A driverless pallet stacker has a sprung caster on each side of its drive wheel. This deck ties one caster and half of the drive unit to the chassis. It must suit either side when turned over.

- Datum: x from the chassis edge, y from the centreline; underside at z = 255.
- Side wall: inner face y = 424, ending at x = 250. A bulkhead, x = 115 to 123, stands on the deck at z = 270. A gusset, x = 115 to 127, meets the underside beyond y = 300.
- Two caster guides, 28 mm, at (228, 250) and (228, 380); 1.07 kN upward each as the springs reach their stop.
- The drive deck bears from below between y = 140 and 205, with up to 3.6 kN up and 1.5 kN lengthways. It has M10 threads at x = 192 and 312, y = 156 and 190, and an 8 mm pin at (256, 190).
- A 20 mm pillar rises at (228, 165).
- A 40 mm cable grommet sits at (150, 172).
- The front cover's inside is at x = 338 at y = 140, and 324 at y = 366.
- 600 a year, indoors.

The deck has to hold two guides square and give the drive deck a true seat, yet it is welded to wall, bulkhead and gusset. I laser-cut it from 15 mm S355. The guide seats, screw holes and pin hole are cut only after welding, from below and through one jig, because the weld's heat would shift them.

Between the drive deck and the bulkhead's foot there are 15 mm, and the guides' holes are that long. The screw holes are 11 mm, so the screws clamp while the 8 mm pin locates.

A notch with rounded corners, 28 mm wide and reaching to y = 179, leaves 4 mm round the pillar. I cut it in both decks, so one drawing serves both sides. The front edge slopes back from x = 336 to 318 and ends in a 56 mm corner, which follows the cover's inside.

CAD program (CadQuery, mm):

```python
"""Caster deck. The two are welded in on a jig that holds their undersides in one plane; the drive deck bears up against them. z = 0 is its middle."""

import cadquery as cq

HALF = 430
WALL_T = 6
WALL_L = 250
WALL_IN = HALF - WALL_T
BULK_X = 115
DECK_T = 15
DECK_LAP = (140, 205)
DECK_LAP_X = 175
DECK_PIN_X = 256
DECK_PIN_D = 8
STEER_X = 228
STEER_PILLARS = [(-55, -125), (55, -125), (0, -165)]
CASTER_Y = 315
ROD_Y = 65
GUIDE_D = 28
DECK_HOLES = {s: (150, s * 172) for s in (-1, 1)}
FREE = {3: 3.4, 4: 4.5, 5: 5.5, 6: 6.6, 8: 9, 10: 11, 12: 13.5, 16: 17.5}

ROD_XY = [(STEER_X, CASTER_Y + k * ROD_Y) for k in (-1, 1)]
LAP_BOLTS = [(x, y) for x in (DECK_LAP_X + 17, 312) for y in (DECK_LAP[0] + 16, DECK_LAP[1] - 15)]
LAP_PINS = [(DECK_PIN_X, DECK_LAP[1] - 15)]

x, y = STEER_PILLARS[-1]

deck = (
    cq.Workplane("XY")
    .polyline([
        (BULK_X, DECK_LAP[0]),
        (BULK_X, WALL_IN),
        (WALL_L - 2, WALL_IN),
        (WALL_L, WALL_IN - 2),
        (318, WALL_IN - 2),
        (336, DECK_LAP[0]),
    ])
    .close()
    .extrude(DECK_T / 2, both=True)
)
for corner, r in (((318, WALL_IN - 2, 0), 56), ((336, DECK_LAP[0], 0), 3)):
    deck = deck.edges("|Z").edges(cq.selectors.NearestToPointSelector(corner)).fillet(r)

# clears the outer steering pillar
pillar_slot = (
    cq.Workplane("XY")
    .center(STEER_X + x, (14 - y) / 2)
    .rect(28, 14 - y)
    .extrude(DECK_T, both=True)
    .edges("|Z")
    .fillet(12)
)
deck = deck.cut(pillar_slot)

for d, spots in ((GUIDE_D, ROD_XY), (40, [DECK_HOLES[1]]), (FREE[10], LAP_BOLTS), (DECK_PIN_D, LAP_PINS)):
    deck = deck.cut(cq.Workplane("XY").pushPoints(spots).circle(d / 2).extrude(DECK_T, both=True))

result = deck
```
